This wheel turns the rubber track round at the rear of a slow tracked carrier, between fork arms 130 mm apart, and 400 are needed a year. Measured from its middle plane, the track's two rows of guide horns reach 31 mm to each side and stand 33 mm in from the track's inner face; the wheel runs on two 20 x 47 x 14 mm bearings, each in a knurled aluminium cup 56 mm across, 56.6 mm over the raised knurl, and 17 mm long whose outer face lies 56 mm from the middle, with a loose 26.9 mm sleeve between the bearings round the axle. Track tension and drive together press on it with up to 4 kN, in mud and at up to 55 °C, and there is room for a wheel of 220 mm.

The wheel has to carry the track on both sides of the horns and guide them without wearing them. I turn it from HDPE rod: it needs no mould, doesn't rust, and mud comes off it easily.

At 200 mm across and 112 mm wide it has two flanges of 22 mm with a 68 mm groove between them. The horns get about 3 mm a side. The groove is 38 mm deep, so their tips stay 5 mm off its floor. The track presses on the flanges with 4,000 / (2 x 22 x 200) = 0.45 MPa.

Each end has a 55.9 mm pocket, 0.1 mm under the cup and 0.7 mm under its knurl, so that the knurl bites. At 55 °C the pocket grows about 0.3 mm more than the cup, which leaves 0.4 mm of bite. On the cups the load is 4,000 / (2 x 56 x 17) = 2.1 MPa. The pockets are 17.4 mm deep, which leaves the plastic 0.4 mm to grow behind each cup.

Between the pockets the bore is only 28 mm. It keeps the loose sleeve nearly in line, so the axle can be pushed straight through.

The model, in CadQuery:

```python
"""Idler."""

import cadquery as cq

SEAT_LEAD_IN = 1
IDLER_BEARING_W = 14
WHEEL_HUB_D = 56
WHEEL_BORE = WHEEL_HUB_D - 0.1
WHEEL_WEB = 3
WHEEL_GAP = 68  # between the two flanges, for the guide horns
IDLER_D = 200
IDLER_W = 112
IDLER_WAIST_D, IDLER_EDGE = 124, 2
IDLER_HUB_L = IDLER_BEARING_W + WHEEL_WEB
IDLER_SEAT = IDLER_HUB_L + 0.4  # room for the polyethylene to grow between its hubs
IDLER_BORE = 28  # the bore keeps the loose sleeve in line for the axle

rim, waist = IDLER_D / 2, IDLER_WAIST_D / 2
groove = (
    cq.Workplane("XY", origin=(0, 0, -WHEEL_GAP / 2))
    .circle(rim + 10)
    .circle(waist)
    .extrude(WHEEL_GAP)
)
idler = (
    cq.Workplane("XY")
    .cylinder(IDLER_W, rim)
    .edges("%CIRCLE")
    .fillet(IDLER_EDGE)
    .cut(groove)
    .faces(">Z")
    .workplane()
    .cboreHole(IDLER_BORE, WHEEL_BORE, IDLER_SEAT)
    .faces("<Z")
    .workplane()
    .circle(WHEEL_BORE / 2)
    .cutBlind(-IDLER_SEAT)
    .faces("<Z or >Z")
    .edges(cq.selectors.RadiusNthSelector(0))
    .chamfer(SEAT_LEAD_IN)
)

result = idler
```
